Handle for either lever of a toenail nipper; one shape must serve both sides. Datum: the tool's pivot; y to the tips, x outward, z across the thickness.

- Steel tang: y −37 to −72, along a line through x = 1.475 at the pivot, 16° outward; 4.45 x 6 mm tapering to 3.75 x 5.3. Ahead of it, a shank 4.7 x 6.5 mm, 0.125 mm further in.
- Spring pin: 1.5 x 8 mm, grooved, along z at (9, −56).
- Wire spring on that pin: 5.3 mm wide. Folded, its 2 mm roller rests at (18.3, −96.5). It swings up 168° and needs a stop there; the pin then carries about 45 N.
- Hand: 150 N at y −80. Pull along the tang: 150 N.
- Room: x 4 to 35, z ±7.5, y down to −130.
- Damp, wiped with alcohol.
- 400,000 a year.

I mould it in ABS, in two halves with slides for socket and channel. It is symmetrical about z = 0, so turned over it fits the other lever.

The body is 13 mm thick, and solid it would sink as it cools. The channel that takes the spring also cores it out. At the pin the channel is 5.2 mm wide, so a 5.3 mm spring rubs on both cheeks and stays where it is put. A cradle at the channel's front end stops the raised spring, and a rib near the tail seats its roller.

The socket leaves 0.4 mm round the tang for epoxy. Four ribs, crushed by 0.04 mm, centre the tang until that cures, and a 1.5 mm vent lets the air out into the channel.

The pin holes are 1.45 mm for a press fit. Each cheek holds 1.4 mm of pin, so 45 N bears with about 11 MPa. The channel splits the inner boss, and the cheeks that are left stay at x = 6.0, inside the room.

The part in FreeCAD (millimetres):

```python
"""Grip."""

import FreeCAD as App
import Part
from FreeCAD import Vector
from math import cos, radians, sin, tan

THICK = 6.5
HIP = -12.5
SHANK_ANGLE = 16
SHANK_X, SHANK_W = 1.35, 4.7  # where its axis passes the pivot; width
TANG_START = -37
TANG_END = -72
TANG = [(SHANK_W, 6, 1.5, 2.4), (4, 5.3, 1.5, 1.8)]  # at its start and end
GRIP = [(-25, 3, 7.5, 15.8, 5.4), (-30, 4.1, 9, 16.1, 5.3), (-34.5, 5.3, 10.1, 16.5, 5.2), (-39, 6.8, 11.3, 17.5, 5.2),  # flared mouth
        (-44.5, 7.6, 12.8, 19.6, 5.4), (-50, 6.2, 14.2, 22.3, 6), (-55, 5.1, 15.6, 24.7, 6.4),  # neck and boss
        (-59, 6.5, 16.9, 26.4, 6.5), (-64, 10.8, 18.5, 27.3, 6.5), (-70, 14, 20.4, 29.8, 6.5), (-75.5, 15.8, 22, 30, 6.5),
        (-82, 17.1, 23.3, 31.3, 6.5), (-88, 17.7, 23.7, 30.5, 6.2), (-93.5, 17.8, 23.4, 30, 5.6),  # three finger scallops
        (-99.5, 17.8, 22.3, 27.8, 4.6), (-104, 17.7, 21, 24.8, 3.4), (-107, 17.5, 20, 22.2, 2.4), (-109, 17.8, 19.2, 20.3, 1.3)]  # tail
TAIL = (18.9, -109.6)
TAIL_TIP = 0.005  # half the width of the tail's minute flat end
INNER_FLANK = [(0, 1), (0.9, 0.74), (1.15, 0.6)]  # poles of half a flank, from the ridge, as shares of width and thickness
OUTER_FLANK = [(0, 1), (0.7, 0.7), (1.25, 0.45)]
MOUTH = [(3, -33.8), (9.6, -31.7), (17, -25.4)]
MOUTH_CROWN, MOUTH_R = 0.5, 0.6
GRIP_DRAFT = 0.6
SOCKET_FIT, GLUE = 0.15, 0.4  # epoxy gap to the shank's milled side, and to the forged faces
SOCKET_R = 0.3  # inner corners
BEAD_R, BEAD_LEAD, BEAD_CRUSH = 0.8, 3, 0.04  # four crush ribs centre the tang and hold it while the epoxy cures
VENT_D = 1.5  # lets the air out of the socket's end into the channel
CHANNEL, CHANNEL_END, CHANNEL_R = 5.2, 2, 0.6  # width at the pin and at the tail, corners of the floor
CHANNEL_REACH = 20  # how far its core runs on either side of the pin
CRADLE = [(2.6, 14), (1.9, 9.5), (0.9, 5.5)]  # stop of the raised spring, from the pin, across and along the tang
FLOOR_FRONT = [*CRADLE, (4, 3), (4, -20.5), (11.5, -22.5), (11, -30), (7, -40.5)]
FLOOR_REAR = [(5, -43.5), (-2.5, -50)]
FLOOR_R = 0.4  # between floor and cheeks
RIB = 1.8  # seat of the folded spring
PIN_AT = (9, -56)
PIN_D = 1.5
PIN_LENGTH = 8
PIN_HOLE, PIN_RECESS = 1.45, 1.8
CORNER_R = 1.3
EYE_R = 1.4
ROOT, ROOT_HEADING = 2.5, -106
BOW_R, BOW = 30, 58
KINK_R, KINK = 6, 36
TOE = 4.7
ROLLER_D = 2
MAX_DEGREE = 8  # of the lofted surfaces


def polar(length, angle):
    return Vector(length * cos(radians(angle)), length * sin(radians(angle)), 0)


def shank_x(y):
    return SHANK_X - y * tan(radians(SHANK_ANGLE))


def shank_row(y, section, stock=0):
    """y, left, right, thickness and corner radii of a section on the shank's axis, with stock on its inner side."""
    return y, shank_x(y) - section[0] / 2 - stock, shank_x(y) + section[0] / 2, *section[1:]


def tang_row(y):
    share = (y - TANG_START) / (TANG_END - TANG_START)
    return shank_row(y, [start + (end - start) * share for start, end in zip(*TANG)], SOCKET_FIT - GLUE)


def roller_at():
    """The roller's place from the pin, across and along the tang, at the end of a strand's eye, root, bow, kink and toe."""
    root = ROOT_HEADING - SHANK_ANGLE
    bow = root + BOW
    kink = bow - KINK
    at = polar(EYE_R, root + 90) + polar(ROOT, root)
    at = at + polar(BOW_R, root + 90) - polar(BOW_R, bow + 90)
    at = at + polar(KINK_R, kink + 90) - polar(KINK_R, bow + 90)
    return at + polar(TOE + CORNER_R, kink)


def rounded_polygon(corners):
    """A closed wire in the XY plane, from the x, y and radius of each corner."""
    points = [Vector(x, y, 0) for x, y, _ in corners]
    bends = []
    for i, (_, _, radius) in enumerate(corners):
        at = points[i]
        back = (points[i - 1] - at).normalize()
        ahead = (points[(i + 1) % len(points)] - at).normalize()
        half = back.getAngle(ahead) / 2
        trim = radius / tan(half)
        middle = at + (back + ahead).normalize() * (radius / sin(half) - radius)
        bends.append((at + back * trim, middle, at + ahead * trim))
    edges = []
    for i, (start, middle, end) in enumerate(bends):
        if corners[i][2] > 0:
            edges.append(Part.Arc(start, middle, end).toShape())
        edges.append(Part.LineSegment(end, bends[(i + 1) % len(bends)][0]).toShape())
    return Part.Wire(edges)


def stand(wire, x, y, z):
    """Turn a wire from the XY plane into the XZ plane and move it into place."""
    wire.Placement = App.Placement(Vector(x, y, z), App.Rotation(Vector(1, 0, 0), 90))
    return wire


def grip_section(y, inner, ridge, outer, z):
    """A blunt inner flank and a rounder outer one, which meet in the ridge."""
    flanks = []
    for side, form in ((inner, INNER_FLANK), (outer, OUTER_FLANK)):
        poles = form + [(u, -v) for u, v in reversed(form)]
        flank = Part.BezierCurve()
        flank.setPoles([Vector(ridge + (side - ridge) * u, y, z * v) for u, v in poles])
        flanks.append(flank.toShape())
    return Part.Wire(flanks)


def socket():
    """Room for the tang and its epoxy"""
    flare = 2 * (HIP - TANG_START) * tan(radians(GRIP_DRAFT))
    width, thick, *corners = TANG[0]
    rows = [shank_row(HIP, (width + flare, thick + flare, *corners), SOCKET_FIT - GLUE), tang_row(TANG_START), tang_row(TANG_END)]
    sections = []
    for y, left, right, thick, _, r_outer in rows:
        u, v = (right - left) / 2 + GLUE, thick / 2 + GLUE
        section = rounded_polygon([(-u, -v, SOCKET_R), (u, -v, r_outer), (u, v, r_outer), (-u, v, SOCKET_R)])
        sections.append(stand(section, (left + right) / 2, y, 0))
    room = Part.makeLoft(sections, True, True, False, MAX_DEGREE)

    for x, z in ((1, 0), (-1, 0), (0, 1), (0, -1)):  # crush ribs, which rise from the wall
        circles = []
        for y, gap in ((TANG_START, 1.5 * GLUE), (TANG_START - BEAD_LEAD, -BEAD_CRUSH), (TANG_END, -BEAD_CRUSH)):
            (_, left, right, thick, *_), off = tang_row(y), BEAD_R + gap
            circle = Part.Wire([Part.makeCircle(BEAD_R)])
            circles.append(stand(circle, (left + right) / 2 + x * ((right - left) / 2 + off), y, z * (thick / 2 + off)))
        room = room.cut(Part.makeLoft(circles, True, True, False, MAX_DEGREE))

    along = polar(1, SHANK_ANGLE - 90)
    start = Vector(shank_x(TANG_END), TANG_END, 0) - along * 4
    vent = Part.makeCone(VENT_D / 2 + 0.1, VENT_D / 2 - 0.1, 8, start, along)
    return room.fuse(vent)


def channel():
    """The groove in the inner side: it cores the grip out, and the cradle at its front end stops the raised spring."""
    seat = roller_at() + Vector(ROLLER_D / 2, 0, 0)
    floor = [*FLOOR_FRONT, (seat.x, seat.y + RIB / 2), (seat.x, seat.y - RIB / 2), *FLOOR_REAR]
    front, rear = floor[0][1], floor[-1][1]
    plans = []
    for x in (-CHANNEL_REACH, CHANNEL_REACH):
        wide, narrow = [width / 2 - x * tan(radians(GRIP_DRAFT)) for width in (CHANNEL, CHANNEL_END)]
        first, last = Vector(x, front + 1, wide), Vector(x, front + 1, -wide)
        start, heading = Vector(x, seat.y, wide), Vector(0, -1, 0)
        curves = [Part.LineSegment(first, start)]
        for end in (Vector(x, rear + 1.5, narrow), Vector(x, rear + 1.5, -narrow), Vector(x, seat.y, -wide)):  # tangent arcs
            length = (end - start).Length
            chord = (end - start).normalize()
            share = heading.dot(chord)
            middle = start + (heading + chord) * (length / (2 * (1 + share)))
            curves.append(Part.Arc(start, middle, end))
            start, heading = end, chord * (2 * share) - heading
        curves += [Part.LineSegment(start, last), Part.LineSegment(last, first)]
        plans.append(Part.Wire([curve.toShape() for curve in curves]))
    corners = [(-CHANNEL_REACH, front + 1), (-CHANNEL_REACH, rear), *reversed(floor)]
    profile = rounded_polygon([(x, y, CHANNEL_R if rear + 1 < y < front - 1 else 0) for x, y in corners])
    profile.translate(Vector(0, 0, -CHANNEL))
    core = Part.Face(profile).extrude(Vector(0, 0, 2 * CHANNEL))
    groove = Part.makeLoft(plans, True, True, False, MAX_DEGREE).common(core)

    edges = []
    for edge in groove.Edges:
        middle = edge.discretize(3)[1]
        if middle.x > CRADLE[-1][0] and abs(middle.z) > CHANNEL_END / 2:
            edges.append(edge)
    groove = groove.makeFillet(FLOOR_R, edges)
    groove.rotate(Vector(0, 0, 0), Vector(0, 0, 1), SHANK_ANGLE)
    groove.translate(Vector(*PIN_AT, 0))
    return groove


def grip_body():
    """The grip's outside, with its pin hole."""
    x, y = TAIL
    tip = (y, x - TAIL_TIP, x, x + TAIL_TIP, TAIL_TIP)
    body = Part.makeLoft([grip_section(*row) for row in [*GRIP, tip]], True, False, False, MAX_DEGREE)

    mouth = Part.Circle(*[Vector(x, y, 0) for x, y in MOUTH])
    centre, radius = mouth.Center, mouth.Radius
    rim = radius + MOUTH_CROWN
    low, crown, high, top, bottom = [
        centre + Vector(x, 0, z) for x, z in ((rim, -THICK), (radius, 0), (rim, THICK), (0, THICK), (0, -THICK))
    ]
    outline = [
        Part.Arc(low, crown, high),
        Part.LineSegment(high, top),
        Part.LineSegment(top, bottom),
        Part.LineSegment(bottom, low),
    ]
    hollow = Part.Face(Part.Wire([curve.toShape() for curve in outline]))  # hollow, slanting mouth
    grip = body.cut(hollow.revolve(centre, Vector(0, 0, 1), 360))
    end = max(grip.Faces, key=lambda face: face.CenterOfMass.y)
    grip = grip.makeFillet(MOUTH_R, end.Edges)

    grip = grip.cut(Part.makeCylinder(PIN_HOLE / 2, 2 * THICK, Vector(*PIN_AT, -THICK)))
    for side in (1, -1):
        recess = Part.makeCylinder(PIN_RECESS / 2, PIN_D, Vector(*PIN_AT, side * PIN_LENGTH / 2), Vector(0, 0, side))
        grip = grip.cut(recess)
    return grip


result = grip_body().cut(socket()).cut(channel())
Part.show(result)
```
